- Purpose: a disc at each end of a servo motor's magnet rotor, from which metal is drilled away to balance it.
- Shaft: a steel seat of 32.03 mm. The disc must not creep on it at 2500 rpm, or when the rotor is 80 K above room temperature.
- Along the shaft: the front disc lies between a 37 mm collar and the rotor core, 4 mm apart. The rear one has 6 mm of seat.
- Magnets: they end 0.25 mm from the disc, reach out to 73 mm diameter, and must not lose flux through it.
- Stator: the finished rotor, 73.6 mm over its band, is slid through a 75 mm bore.
- Quantity: 6,000 a year.

Steel would give more grams per drilled hole, but so near the magnets' ends it would lead flux from pole to pole. I choose aluminium 6061-T6, turned from bar and parted off.

The front gap sets the thickness at 4 mm, and the same disc serves the rear. At 72 mm across it puts the drilling far out and stays inside the rotor's band, so it can't catch in the stator. A flat-bottomed hole 8 mm wide and 3 mm deep at 31 mm radius takes out 0.4 g, or about 13 g mm, and leaves 1 mm of floor. It must be sunk with a flat-ended cutter: a common 118° drill has a point 2.4 mm long, which would reach 5.4 mm deep, through the disc and into a magnet.

The bore is 31.94 mm, which is 0.09 mm tight on the shaft. Aluminium outgrows steel by 32 × 11e-6 × 80 = 0.03 mm when hot, so about 0.06 mm of grip remains, with no key or screw to upset the balance. One face has its edges broken by 0.5 mm.

CAD program (CadQuery, mm):

```python
"""Balancing plate. The holes that balance each rotor are left out"""

import cadquery as cq

LEAD_IN = 0.5
CORE_BORE = 32
BALANCE_D, BALANCE_T = 72, 4
CORE_FIT, BALANCE_FIT = 0.03, 0.09  # aluminium loses 0.03 of its fit when hot
BALANCE_BORE = CORE_BORE + CORE_FIT - BALANCE_FIT

plate = (
    cq.Workplane("XY")
    .circle(BALANCE_D / 2)
    .circle(BALANCE_BORE / 2)
    .extrude(BALANCE_T)
    .faces(">Z")
    .edges()
    .chamfer(LEAD_IN)
)

result = plate
```
